- This part joins a printed nylon wheel, 150 mm across and 26 mm wide, to its driven shaft.
- Datum: the wheel's mid-plane.
- Wheel: 20.2 mm centre bore; four M4 inserts on a 34 mm circle in the face at 13 mm.
- Shaft: 12 mm, with a 4 × 4 × 20 mm key centred at 28 mm. A 16 mm collar starts at 40 mm, and the hub must rest against it.
- Peak torque 20.1 N m in both directions, 5.4 N m continuous.
- The hub must not creep along the shaft.
- It runs indoors. One a year is needed.

The key decides the material. At peak it pushes with 20.1 / 0.006 = 3,350 N on 16 × 1.5 mm of keyway wall, or 140 MPa. Nylon would be crushed; 6061-T6 carries it. The hub is turned, and the keyway is cut afterwards.

A 20 mm spigot, 8 mm long, centres the wheel. The 44 mm flange is 4 mm thick and takes four M4 screws on 34 mm, which share the torque at 20.1 / (4 × 0.017) = 296 N each.

From there a 24 mm sleeve runs to the shaft's collar at 40 mm. It covers the key's full length and leaves 4.2 mm of wall over the keyway. An M4 set screw at 28 mm, a quarter turn from the key, stops the hub from creeping.

CAD program (OpenSCAD, mm):

```openscad
// Wheel hub.

$fn = 96;

LEAD_IN = 0.5;
CLEAR = 4.5;  // M4
SHAFT = 12;
KEY_WIDTH = 4;  // DIN 6885, by shaft
KEY_WAY = 1.8;
BACK = 40;
FORK_KEY = 28;
WHEEL_WIDTH = 26;
WHEEL_HUB_CIRCLE = 34;
WHEEL_HUB_FLANGE = 4;
WHEEL_PILOT = 20;
PILOT_END = 5;
SLEEVE = 24;
SET_SCREW = 4;
eps = 0.01;

WHEEL_HUB_SEAT = WHEEL_WIDTH / 2;
WHEEL_HUB_FACE = WHEEL_HUB_SEAT + WHEEL_HUB_FLANGE;

// The turned piece, with every outer edge and both ends of the bore chamfered.
module turned() {
    pilot = WHEEL_PILOT / 2;
    flange = WHEEL_HUB_CIRCLE / 2 + 5;
    sleeve = SLEEVE / 2;
    bore = SHAFT / 2;

    rotate_extrude()
        polygon([
            [pilot - LEAD_IN, PILOT_END],
            [pilot, PILOT_END + LEAD_IN],
            [pilot, WHEEL_HUB_SEAT],
            [flange - LEAD_IN, WHEEL_HUB_SEAT],
            [flange, WHEEL_HUB_SEAT + LEAD_IN],
            [flange, WHEEL_HUB_FACE - LEAD_IN],
            [flange - LEAD_IN, WHEEL_HUB_FACE],
            [sleeve, WHEEL_HUB_FACE],
            [sleeve, BACK - LEAD_IN],
            [sleeve - LEAD_IN, BACK],
            [bore + LEAD_IN, BACK],
            [bore, BACK - LEAD_IN],
            [bore, PILOT_END + LEAD_IN],
            [bore + LEAD_IN, PILOT_END]
        ]);
}

module keyway() {
    translate([0, -KEY_WIDTH / 2, 0])
        cube([SHAFT / 2 + KEY_WAY, KEY_WIDTH, BACK + eps]);
}

module flange_holes() {
    for (a = [45 : 90 : 315])
        rotate([0, 0, a])
            translate([WHEEL_HUB_CIRCLE / 2, 0, 0])
                cylinder(d = CLEAR, h = WHEEL_HUB_FACE + eps);
}

module set_screw_hole() {
    translate([0, 0, FORK_KEY])
        rotate([-90, 0, 0])
            cylinder(d = SET_SCREW, h = SLEEVE / 2 + eps);
}

difference() {
    turned();
    keyway();
    flange_holes();
    set_screw_hole();
}
```
